Inside a robot's forearm a long shaft takes the drive for the tool's rotation from a gear at the elbow to the wrist. Please design it. Distances run backward from its front end.

It turns inside a tube of 22 mm bore, on a 15 × 24 × 5 bearing at 0 to 5 mm and a 12 × 24 × 6 bearing at 515 to 521. The gear sits right behind the second one, from 521 to 534, with a 12 mm bore and a keyway for a 4 × 4 × 8 key. There is free room to 539.

At the front, the wrist's shaft ends in a hexagon, 7.95 mm across flats, which slides in by 16 mm when the wrist is fitted; its last 4 mm taper to a 6 mm tip. Play here reaches the tool.

It transmits about 2 N m at up to 4,650 rpm, both ways. 400 a year.

Torque is small; whirling decides the diameter. A solid steel shaft of 16 mm between bearings 515 mm apart has its first critical speed at (π/0.515)² × 5,170 × 0.004 ≈ 770 rad/s, or 7,300 rpm. That is well above 4,650, and 3 mm of air remains inside the tube.

It is turned from C45, 538 mm long. It steps down to 15 mm at the front bearing, and through 14 to 12 mm at the rear one and the gear. The gear is keyed and held by a circlip behind it.

The hexagon socket is 8 mm across flats, so play is 0.05 mm. It is 16 mm deep, and its 8 mm pilot hole runs 6 mm deeper, which gives the cut hexagon a clean end and the wrist's tapered tip 2 mm to spare. A 1 mm lead-in helps the wrist's shaft find it. The wall at the hexagon's corners is 2.9 mm.

The model, in build123d:

```python
"""Drive shaft. Axis 6's shaft, on a bearing in each end of the tube; a hexagon socket at its front takes the wrist's pinion shaft.

Z runs forward along the shaft; the front end, from which the brief measures backward, is at Z = 469.
"""

import math
from collections import namedtuple
from build123d import *

FOREARM = 624
LEAD_IN = 0.5
SLIP = 0.04  # play of a pilot or a sliding seat, taken off the shaft
KEY_GRIP = 0.02  # interference of a key in its seat
BEARINGS = {"6800": (10, 19, 5), "6802": (15, 24, 5), "6805": (25, 37, 7), "6806": (30, 42, 7), "6810": (50, 65, 7), "6816": (80, 100, 10), "6901": (12, 24, 6), "6902": (15, 28, 7)}
TIGHT_OUTSIDE, RING_PLAY = ("6810", "6901"), 0.01
RING_GRIP = {size: 0.01 if d < 50 else 0.02 for size, (d, _, _) in BEARINGS.items()}
JOURNAL = {size: d - RING_PLAY if size in TIGHT_OUTSIDE else d + RING_GRIP[size] for size, (d, _, _) in BEARINGS.items()}  # g5, or k5 to m5
Clip = namedtuple("Clip", "seat groove t width band lug eye gap", defaults=(0, 0, 0, 0))  # DIN 471 and 472
SHAFT_CLIP = {10: Clip(10, 9.6, 1, 1.1, 1.8, 3.3, 1.5, 2.4), 12: Clip(12, 11.5, 1, 1.1, 1.8, 3.3, 1.7, 3.3), 30: Clip(30, 28.6, 1.5, 1.6, 3.5, 5, 2, 4.2)}
Key = namedtuple("Key", "w h length sunk")  # DIN 6885 A
WHEEL_X = {4: -32, 5: -47, 6: -65}
WHEEL_W = 10
TUBE_BACK = -52
SHAFT_D = 16
SHAFT_BACK = -69
SHAFT_KEY = Key(4, 4, 8, 2.5)
SHAFT_HEX = 8
SOCKET_L = 16
APEX_X = -75
STUB_HEX = (66, 96)


def top(z, x=0, y=0):
    return Plane((x, y, z), (1, 0, 0), (0, 0, 1))


def front(x, y=0, z=0):
    """A plane that looks along +X; its points are (y, z)."""
    return Plane((x, y, z), (0, 1, 0), (1, 0, 0))


def outline(points):
    """A closed outline through corners (u, v) or (u, v, radius)."""
    edges, ends = [], []
    for k, corner in enumerate(points):
        at, before, after = (Vector(*p[:2]) for p in (corner, points[k - 1], points[(k + 1) % len(points)]))
        a, b = (before - at).normalized(), (after - at).normalized()
        if len(corner) == 2:
            ends.append((at, at))
            continue
        half = math.acos(a.dot(b)) / 2
        ends.append((at + a * (corner[2] / math.tan(half)), at + b * (corner[2] / math.tan(half))))
        edges.append(Edge.make_three_point_arc(ends[-1][0], at + (a + b).normalized() * (corner[2] / math.sin(half) - corner[2]), ends[-1][1]))
    edges += [Edge.make_line(a[1], b[0]) for a, b in zip(ends, ends[1:] + ends[:1]) if (a[1] - b[0]).length > 1e-6]
    face = Face(Wire(edges))
    return face if face.normal_at().Z > 0 else -face


def oblong(u0, u1, v0, v1, radius):
    return outline([(u0, v0, radius), (u1, v0, radius), (u1, v1, radius), (u0, v1, radius)])


def turn(points, plane=Plane.XY, mode=Mode.ADD):
    """Revolves an outline of (radius, height) about the plane's normal."""
    return revolve(plane * (Plane.XZ * outline(points)), Axis(plane.origin, plane.z_dir), mode=mode)


def bore(plane, d, depth, lead=LEAD_IN, over=0):
    """A seat with its lead-in; over clears what stands above the plane."""
    mouth = [(d / 2 + lead, over), (0, over)] if over else [(0, 0)]
    turn([(0, -depth), (d / 2, -depth), (d / 2, -lead), (d / 2 + lead, 0), *mouth], plane, Mode.SUBTRACT)


def stepped(steps, inside=False, edge=LEAD_IN):
    """The outline (radius, z) of steps (diameter, from, to), with every outside corner chamfered."""
    points, out = [], -1 if inside else 1
    for k, (d, z0, z1) in enumerate(steps):
        for z, way, beside in ((z0, 1, steps[k - 1][0] if k else None), (z1, -1, steps[k + 1][0] if k + 1 < len(steps) else None)):
            drop = edge * 4 if beside is None else out * (d - beside) / 2
            c = min(edge, drop / 2) if drop > 0.3 else 0
            points += [(d / 2 - out * c, z), (d / 2, z + way * c)][::way] if c else [(d / 2, z)]
    return points


def turned(outside, inside=None, edge=LEAD_IN, mouth=None):
    """Revolves a stepped shaft or sleeve about Z."""
    core = stepped(inside, True, mouth or edge) if inside else [(0, outside[0][1]), (0, outside[-1][2])]
    turn(stepped(outside, False, edge) + core[::-1])


def groove(clip, z, plane=Plane.XY):
    """The groove of a circlip or an O-ring, from z upward."""
    mouth = 2 * clip.seat - clip.groove
    turn([(d / 2, h) for d, h in ((mouth, z), (clip.groove, z), (clip.groove, z + clip.width), (mouth, z + clip.width))], plane, Mode.SUBTRACT)


def keyseat(key, d, z):
    """A key's seat on the +X side of a shaft, centred at z."""
    half = (key.w - KEY_GRIP) / 2
    extrude(front(d / 2 - key.sunk, 0, z) * oblong(-half, half, -key.length / 2, key.length / 2, half), key.h, mode=Mode.SUBTRACT)


APEX = FOREARM + APEX_X
SHAFT_FRONT = APEX - STUB_HEX[1] + SOCKET_L
SHAFT_BEARING_X = SHAFT_FRONT - BEARINGS["6802"][2]

d, _, wide = BEARINGS["6901"]
with BuildPart() as shaft:
    turned([(d - SLIP, SHAFT_BACK, TUBE_BACK), (JOURNAL["6901"], TUBE_BACK, TUBE_BACK + wide), (d + 2, TUBE_BACK + wide, TUBE_BACK + 2 * wide), (SHAFT_D, TUBE_BACK + 2 * wide, SHAFT_BEARING_X), (JOURNAL["6802"], SHAFT_BEARING_X, SHAFT_FRONT)])
    groove(SHAFT_CLIP[d], WHEEL_X[6] - SHAFT_CLIP[d].width)
    keyseat(SHAFT_KEY, d, WHEEL_X[6] + WHEEL_W / 2)
    bore(top(SHAFT_FRONT), SHAFT_HEX, SOCKET_L + 6, 1)
    with BuildSketch(top(SHAFT_FRONT)):
        RegularPolygon(SHAFT_HEX / 2, 6, major_radius=False)
    extrude(amount=-SOCKET_L, mode=Mode.SUBTRACT)

result = shaft.part
```
